- Carries motor, gears, sensor and board of a small steering servo. Datum: gear deck, mid-case; y toward the output.
- Outline 20 × 40.6 mm. Cover seam at z −14.6. Top case above has an 18 × 38.6 mm room, corners cut 5.2 mm. The cover's lip needs a room of the same outline, with 0.04 mm of play a side; it rises 0.8 mm above the seam, and at four places up to the board. Four M2 screws pass on 15.6 × 36.2 mm.
- Motor, y −7.75: can 16 × 15 mm, face at z −1.7, nose 4 × 1 mm, two M1.6 screws 11 mm apart, pinion 3.5 mm up to z 1.3. It sheds 2.4 W.
- First wheel, y 0.8: 14.7 mm across, z 0.3 to 1.1, over a 3.5 mm bush.
- Second gear, y −7.75: 1.5 mm pin from z 2.55; hollow 6.8 mm, roof z 4.45.
- Output bearing, y 11.2: bore 5 mm, z 1.4 to 4.4, 245 N sideways.
- Potentiometer below it: face z −3.5, pilot 4.5 mm, shaft 2.5 mm, M1.6 screws 13.5 mm apart.
- Board: 17.7 mm wide, top z −10.
- Lead window centred on the cover seam at +y, 5.6 × 2.6 mm.
- 3,000 a year.

The motor's heat and the bearing load call for metal, so this is milled from 6061-T6. Lip, boss, post and pin holes are cut in one set-up from above, which keeps the gear axes true to each other.

The motor's nose sits in a 4.01 mm bore, which sets the first mesh. Below the deck, a cradle of 16.1 mm bore hugs the can on both sides and takes its heat.

The second gear's pin is on the motor's axis, so a 6.4 mm post spans the motor pinion. It is hollowed at the front for the first wheel, except for a 3.1 mm nose that grips the pin over about 1.5 mm.

A 5 mm boss carries the bearing. With its 2.8 mm bore for the sensor shaft it sees 245 N × 1.5 mm / 11.1 mm³ = 33 MPa. Its shoulder has a flat, 2.6 mm from the axis, to let the first wheel pass. The upper lip, 0.8 mm high with 0.025 mm of play a side, lines up the top case.

CAD program (build123d, mm):

```python
"""Middle case. Origin on the gear deck."""

import math
from build123d import *

GEAR_DECK = 17.8  # above the floor
COVER_H = 3.2  # lower seam above the floor
END_PLAY = 0.05
LEAD_IN = 0.3
CASE_W, CASE_L, CASE_CORNER = 20, 40.6, 1.2
SEAM_EDGE = 0.2
STAGE_1 = (0.3, 9, 48, 0.5)
STAGE_3 = (0.3, 12, 45, 0.5)
STAGE_4 = (0.4, 13, 39, 0.4)


def centres(stage):
    return stage[0] * (stage[1] + stage[2]) / 2


def wheel_of(stage):
    return stage[0], stage[2], -stage[3]


def tip_d(module, teeth, shift):
    return module * (teeth + 2 + 2 * shift)


OUTPUT_Y = 11.2
CENTRE_Y = OUTPUT_Y - centres(STAGE_4)
SIDE_Y = CENTRE_Y - centres(STAGE_3)
MOTOR_Y = CENTRE_Y - centres(STAGE_1)
SIDE_PIN_HOLE, SIDE_PIN_Z = 1.5, 2.55
PIN_SINK = 0.15
BUSH_D = 3.5
WHEEL_2_Z = 1.5
HAT_H = 4.65
HAT_T = 1.7
PINION_2_Z = WHEEL_2_Z + HAT_H - HAT_T
LOWER_BEARING, LOWER_BEARING_Z = (5, 11, 3), 1.4  # 685 open (618/5; the shielded one is wider), static rating 282 N; up to 245 N at stall, with the pull of the link
WALL, ROOM_CORNER, ROOM_R = 1, 5.2, 1.6
LIP_W = 0.8
LIP_H = 0.8
SPIGOT_PLAY = 0.025
GEAR_GAP = 0.3
SCREW_PITCH = (15.6, 36.2)
SCREW_HOLE = 2.2
DECK_T = 1.7
POST_D, POST_Z, POST_NOSE_D, POST_BORE, POST_BORE_Z = 6.4, PINION_2_Z - END_PLAY, 3.1, 3.9, 1.6
POST_R = 0.8
PILOT_BORE, PILOT_L, PILOT_EDGE = 4.01, 1.4, 0.2  # it takes the nose of the motor and sets the first mesh
BOSS_SHOULDER_D, BOSS_FLAT, BOSS_BORE = 6.2, 2.6, 2.8  # the flat lets the first wheel pass
CRADLE_L, BAY_W = 8, 16.8
SMALL_SCREW_D = 1.6
SMALL_SCREW_HOLE = 1.8
MOTOR_SEAT_D, MOTOR_SEAT_DEPTH = 3.5, 0.5
MOTOR_D = 16
MOTOR_PLAY = 0.1
MOTOR_SCREW_PITCH = 11
POT_Z = -3.5
POT_PAD_Y = 4
POT_PILOT = (4.5, 1.2)
POT_SCREW_PITCH = 13.5
POT_PLAY = 0.05
BOARD_TOP_Z = -10
NOTCH_W = 5.6
NOTCH_H = 2.6
UP = (Align.CENTER, Align.CENTER, Align.MIN)
MIDDLE_H = GEAR_DECK - COVER_H


def level(z):
    return Plane.XY.offset(z)


def both_halves(points):
    return points + [(-x, y) for x, y in reversed(points)]


def case_outline():
    with BuildSketch() as outline:
        Rectangle(CASE_W, CASE_L)
        chamfer(outline.vertices(), CASE_CORNER)
    return outline.sketch


def room_corners(inset=0.0):
    """Right half of the room inside the walls; its corners are cut off for the case screws."""
    x, y = CASE_W / 2 - WALL - inset, CASE_L / 2 - WALL - inset
    cut = ROOM_CORNER - inset * (2 - math.sqrt(2))
    return [(x - cut, -y), (x, cut - y), (x, y - cut), (x - cut, y)]


def rounded_outline(half, radius):
    with BuildSketch() as outline:
        Polygon(*both_halves(half), align=None)
        fillet(outline.vertices(), radius)
    return outline.sketch


def room_outline(inset=0.0):
    return rounded_outline(room_corners(inset), ROOM_R)


def post_outline():
    """The post over the motor pinion; its front is hollowed for the first wheel, all but the nose that carries the pin."""
    with BuildSketch() as post:
        with Locations((0, SIDE_Y)):
            Circle(POST_D / 2)
        with Locations((0, CENTRE_Y)):
            Circle(tip_d(*wheel_of(STAGE_1)) / 2 + GEAR_GAP, mode=Mode.SUBTRACT)
        with Locations((0, SIDE_Y)):
            Circle(POST_NOSE_D / 2)
        fillet([v for v in post.vertices() if 0.5 < abs(v.X) < POST_NOSE_D / 2], POST_R)
    return post.sketch


def boss_shoulder_outline():
    """Under the inner ring of the lower bearing."""
    with BuildSketch() as shoulder:
        with Locations((0, OUTPUT_Y)):
            Circle(BOSS_SHOULDER_D / 2)
        with Locations((0, OUTPUT_Y - BOSS_FLAT)):
            Rectangle(BOSS_SHOULDER_D, BOSS_SHOULDER_D, align=(Align.CENTER, Align.MAX), mode=Mode.SUBTRACT)
    return shoulder.sketch


def motor_bay_outline():
    return rounded_outline(room_corners()[:2] + [(CASE_W / 2 - WALL, MOTOR_Y - CRADLE_L / 2)], ROOM_R)


def middle_bay_outline():
    return rounded_outline([(BAY_W / 2, MOTOR_Y + CRADLE_L / 2), (BAY_W / 2, POT_PAD_Y)], ROOM_R)


def board_bay_outline(width):
    (side, corner), end = room_corners()[2:]
    return rounded_outline([(width / 2, MOTOR_Y + CRADLE_L / 2), (width / 2, corner + side - width / 2), end], ROOM_R)


with BuildPart() as case:
    with BuildSketch():
        add(case_outline())
    extrude(amount=-MIDDLE_H)
    chamfer(case.edges().filter_by(Plane.XY), SEAM_EDGE)
    with BuildSketch():
        add(room_outline(SPIGOT_PLAY))
    extrude(amount=LIP_H)
    chamfer(case.edges().group_by(Axis.Z)[-1], LEAD_IN)
    with BuildSketch():
        add(room_outline(SPIGOT_PLAY + LIP_W))
    extrude(amount=LIP_H, mode=Mode.SUBTRACT)

    # Boss for the lower bearing, post for the side pin
    extrude(boss_shoulder_outline(), amount=LOWER_BEARING_Z)
    with Locations((0, OUTPUT_Y)):
        Cylinder(LOWER_BEARING[0] / 2, LOWER_BEARING_Z + LOWER_BEARING[2], align=UP)
    chamfer(case.edges().group_by(Axis.Z)[-1], LEAD_IN)
    with BuildSketch():
        add(post_outline())
    extrude(amount=POST_Z)

    # From below: seat of the cover's lip, seat of the board, bays, and the cradle of the motor
    with BuildSketch(level(-MIDDLE_H)):
        add(room_outline())
    extrude(amount=LIP_H + LEAD_IN, mode=Mode.SUBTRACT)
    with BuildSketch(level(-MIDDLE_H)):
        add(board_bay_outline(CASE_W - 2 * WALL))
    extrude(amount=MIDDLE_H + BOARD_TOP_Z, mode=Mode.SUBTRACT)
    with BuildSketch(level(-MIDDLE_H)):
        add(board_bay_outline(BAY_W))
    extrude(amount=MIDDLE_H + POT_Z, mode=Mode.SUBTRACT)
    with BuildSketch(level(-MIDDLE_H)):
        add(motor_bay_outline())
        add(middle_bay_outline())
        with Locations((0, MOTOR_Y)):
            Circle((MOTOR_D + MOTOR_PLAY) / 2)
    extrude(amount=MIDDLE_H - DECK_T, mode=Mode.SUBTRACT)
    with Locations((0, CASE_L / 2, -MIDDLE_H)):
        Box(NOTCH_W, 4 * WALL, NOTCH_H, mode=Mode.SUBTRACT)

    with Locations((0, MOTOR_Y, -DECK_T)):
        Cylinder(POST_BORE / 2, DECK_T + POST_BORE_Z, align=UP, mode=Mode.SUBTRACT)
        Cylinder(PILOT_BORE / 2, PILOT_L, align=UP, mode=Mode.SUBTRACT)
        Cone(PILOT_BORE / 2 + PILOT_EDGE, PILOT_BORE / 2, PILOT_EDGE, align=UP, mode=Mode.SUBTRACT)
    with Locations((0, MOTOR_Y)), GridLocations(MOTOR_SCREW_PITCH, 0, 2, 1):
        CounterBoreHole(SMALL_SCREW_HOLE / 2, MOTOR_SEAT_D / 2, MOTOR_SEAT_DEPTH, DECK_T)
    with Locations((0, OUTPUT_Y, POT_Z)):
        Cylinder((POT_PILOT[0] + POT_PLAY) / 2, POT_PILOT[1] + LEAD_IN, align=UP, mode=Mode.SUBTRACT)
        Hole(BOSS_BORE / 2)
        with GridLocations(POT_SCREW_PITCH, 0, 2, 1):
            Cylinder(SMALL_SCREW_D / 2, -POT_Z, align=UP, mode=Mode.SUBTRACT)
    for d, y, mouth, floor in ((BUSH_D, CENTRE_Y, 0, -DECK_T), (SIDE_PIN_HOLE, SIDE_Y, POST_Z, SIDE_PIN_Z)):
        with Locations((0, y, mouth)):
            CounterSinkHole(d / 2, d / 2 + PIN_SINK, mouth - floor, 90)
    with GridLocations(*SCREW_PITCH, 2, 2):
        Hole(SCREW_HOLE / 2)

result = case.part
```
